The filter lid of a pool cleaner is hinged in front and needs a catch at its rear edge, worked by one finger from above.

Datum: y = 0 at the rear edge of the opening under the lid, z = 0 on the lid's two screw bosses; mm.

- Bosses: at x ±6.5, y −30, for 2.9 tapping screws from below.
- Edge to catch on: its underside lies about 11 below the bosses.
- Window in the lid: 22.6 wide, from y −8.5 to 12. The finger comes in here. The pump sucks on the room below, so the window should leak little.
- The basket's lid lies 56 below the bosses.
- In use suction holds the lid down. The catch must hold lid and empty basket if the machine is tipped over, 5 N at most.
- No metal springs: chlorine and salt.
- 50,000 a year.

Spring, hook, thumb tab and shutter are one injection moulding, so there is no metal to rust and nothing to assemble but two screws. Acetal keeps its spring in water.

The profile is a U, 22 mm wide, with limbs about 2.5 mm thick that hang 40.5 mm down. That uses most of the free height, and the long limbs bend easily. The hook reaches 1.6 mm behind the edge. Tilting the tab by 4.5° about the foot of the U moves it 27 × tan 4.5° = 2.1 mm, so it comes free. A slanted lead-in lets the lid snap shut by itself.

The 5 N act some 24 mm from the fixed limb: 120 N mm on 22 × 2.5² / 6 = 23 mm³ make 5 MPa. The hook lies behind the foot of its limb, so a pull turns it further under the edge. A thin lip in front of the tab covers the front of the window.

The model, in build123d:

```python
"""Latch. A U spring with a thumb tab, and a shutter under the lid's window; its barb hooks under the rear edge of the opening, at y = 0."""

import math
from build123d import *

DRAFT = 0.6
Z = Vector(0, 0, 1)
SIDES = (1, -1)
LATCH_Y = 124
LATCH_WIDTH = 22
LATCH_DEPTH = 40.5
LATCH_SCREW = (6.5, 94)


def lean(height, degrees=DRAFT):
    return abs(height) * math.tan(math.radians(degrees))


def post(at, way, d, length, draft=DRAFT):
    """A round boss or core pin, d at its root and thinner toward its tip."""
    plane = Plane(origin=at, z_dir=way)
    return Solid.make_cone(d / 2, d / 2 - lean(length, draft), length, plane) if draft else Solid.make_cylinder(d / 2, length, plane)


def both(points):
    return [(s * x, y) for x, y in points for s in SIDES]


def latch_holes():
    return [post((x, y - LATCH_Y, 1), -Z, 3.3, 90, 0) for x, y in both([LATCH_SCREW])]


with BuildPart() as latch:
    with BuildSketch(Plane.YZ) as profile:
        Polygon((-35, 0), (-35, -2.5), (-24.7, -2.5), (-24.7, -LATCH_DEPTH), (-12.4, -LATCH_DEPTH), (-3.2, -18), (1.6, -13.2), (1.6, -12.3), (-0.6, -12.3), (-0.6, 3), (-3.5, 3),
                (-3.5, 1), (-8.5, 2.4), (-11, 2.9), (-11, 1), (-3.5, -1.2), (-3.5, -13.4), (-14.1, 2.5 - LATCH_DEPTH), (-22.2, 2.5 - LATCH_DEPTH), (-22.2, 0), align=None)
        fillet(profile.vertices().sort_by(Axis.Y)[:2], 4)
        fillet([v for v in profile.vertices() if abs(v.Y + LATCH_DEPTH - 2.5) < 0.01], 2)
    extrude(amount=LATCH_WIDTH / 2, both=True, taper=DRAFT)
    add(latch_holes(), mode=Mode.SUBTRACT)

result = latch.part
```
